Carry the upper end of a steering servo's output shaft, a 5.9 mm journal in glass-filled nylon. The bearing goes into a round seat in the nylon cover, 10.0 mm across and 1.95 mm deep, which ends in a shoulder round a 7.8 mm opening. An O-ring lies in that opening and must not drop out. A lug on the shaft turns below, its top 0.33 mm under the seat's mouth, and the bearing has to keep it from rising. The side load reaches 130 N at stall, for moments, and about a third of that in use. The shaft swings back and forth at up to 91 rpm, in grease, at up to 60 °C. Yearly need: 100,000.

Nylon on nylon wears too fast at this load, so the journal gets a bush in acetal, which slides well against glass-filled nylon. Injection moulding suits a plain ring at 100,000 a year.

The bush is 2.1 mm high. It fills the seat and stands out 0.15 mm, which leaves the lug 0.18 mm of float. The bore's 0.1 mm chamfers leave 1.9 mm of it to bear. At 130 N the pressure is 130 / (5.9 x 1.9) = 12 MPa, and about a third of that in use.

It is 10.14 mm across, so the press holds it with no other fastening, and its top face closes the O-ring's opening. Pressing closes the bore by about 0.1 mm. The bore is therefore moulded at 6.11 mm, for about 0.11 mm of play on the shaft. That fit has to be confirmed on first samples.

Chamfers of 0.2 mm outside guide it into the seat. The gate mark belongs on the free end, where it cannot hold the bush off the shoulder. But the lug turns under that end: on a flat face, a mark 0.2 mm proud would take up all 0.18 mm of float and rub. The free end therefore has a dimple 1.2 mm across and 0.3 mm deep, midway between bore and rim, with the gate at its bottom. Such a mark then stays 0.1 mm under the face.

CAD program (OpenSCAD, mm):

```openscad
// Output bush.

$fn = 96;

LEAD_IN = 0.2;
PIN_CHAMFER = 0.1;
BUSH_D = 10;
BUSH_BORE = 6.11;
BUSH_H = 2.1;
BUSH_PRESS = 0.14;
DIMPLE_D = 1.2;
DIMPLE_H = 0.3;
eps = 0.01;

module bush() {
    r_out = (BUSH_D + BUSH_PRESS) / 2;
    r_bore = BUSH_BORE / 2;

    difference() {
        rotate_extrude()
            polygon([
                [r_bore + PIN_CHAMFER, 0],
                [r_out - LEAD_IN, 0],
                [r_out, LEAD_IN],
                [r_out, BUSH_H - LEAD_IN],
                [r_out - LEAD_IN, BUSH_H],
                [r_bore + PIN_CHAMFER, BUSH_H],
                [r_bore, BUSH_H - PIN_CHAMFER],
                [r_bore, PIN_CHAMFER]
            ]);
        // dimple in the free end, sinks the gate mark
        translate([(BUSH_BORE + BUSH_D + BUSH_PRESS) / 4, 0, -eps])
            cylinder(d = DIMPLE_D, h = DIMPLE_H + eps);
    }
}

bush();
```
